A hinge at the top of a ladder has a flat steel tang that reaches down inside a thin aluminium tube, 30.6 mm in the bore with a 1.2 mm wall. We need a piece on the tang's tip that passes its side force to the tube without denting it.

The tang is 6 mm thick. Its last 16 mm are 20 mm wide, centred on the tube's axis across the width, but the middle of its thickness lies 3.8 mm off the axis. The hinge's moment is estimated at up to 180 Nm in the plane of the tang; with the upper support 118 mm away, that is about 1.5 kN on your piece. It hardly moves in service.

The piece goes on the tang first, and the tube is then pushed over both, so it must stay on by itself. Some damp gets in. 120,000 a year.

The steel edge alone would press on a narrow strip of thin wall, so the shoe is a round block that nearly fills the bore. It is 30.4 mm across at its mouth, 0.1 mm of play a side, and 18.5 mm long. Over that projected area 1.5 kN is under 3 MPa.

It is moulded in PA6-GF30, stiff enough to pass the force on. The socket lies 3.8 mm off centre to match the tang and takes its full 16 mm of straight tip, with a 2.5 mm floor below. At the bottom it is 0.12 mm narrower than the tang's thickness, so it holds by its own grip while the tube goes over. The draft opens it toward the mouth and makes a lead-in.

A pocket on each side of the socket avoids thick plastic. The outside narrows toward the floor, which also frees it from the mould.

The model, in OpenSCAD:

```openscad
// Leaf shoe. Spreads the tang's load over the tube's thin wall.

$fn = 96;

STAGES = 9;
DRAFT = 0.6;
TIGHT = 0.03;  // half of the socket's press fit, a side
BASE_D = 69;
TUBE_STEP = 4;
TUBE_WALL = 1.2;
WALL = 2.5;
LEAF_T = 6;
LEAF_GAP = 1.6;
TANG_TIP = 20;
SHOE_H = 16;
SHOE_PLAY = 0.1;
eps = 0.01;

function tube_r(k) = (BASE_D - k * TUBE_STEP) / 2;

function slope(height) = height * tan(DRAFT);

// A block with drafted sides, size at z = 0. It widens upward with lean = 1
// and narrows with lean = -1.
module drafted_block(size, bottom, top, lean) {
    lower = [for (s = size) s + 2 * lean * slope(bottom)];
    upper = [for (s = size) s + 2 * lean * slope(top)];
    translate([0, 0, bottom])
        linear_extrude(height = top - bottom,
                       scale = [upper[0] / lower[0], upper[1] / lower[1]])
            square(lower, center = true);
}

// A pocket on each side of the socket for the tang's tip.
module side_pockets(x) {
    r = tube_r(STAGES) - TUBE_WALL - WALL;
    difference() {
        cylinder(h = SHOE_H + eps, r1 = r - slope(SHOE_H), r2 = r + slope(eps));
        translate([x, 0, 0])
            drafted_block([LEAF_T + 2 * WALL, BASE_D], -eps, SHOE_H + 2 * eps, -1);
    }
}

r = tube_r(STAGES) - TUBE_WALL - SHOE_PLAY;
x = (LEAF_GAP + LEAF_T) / 2;

difference() {
    translate([0, 0, -WALL])
        cylinder(h = SHOE_H + WALL, r1 = r - slope(SHOE_H + WALL), r2 = r);
    side_pockets(x);
    // The socket is drawn at its floor and widens toward its mouth.
    translate([x, 0, 0])
        drafted_block([LEAF_T - 4 * TIGHT, TANG_TIP], 0, SHOE_H + eps, 1);
}
```
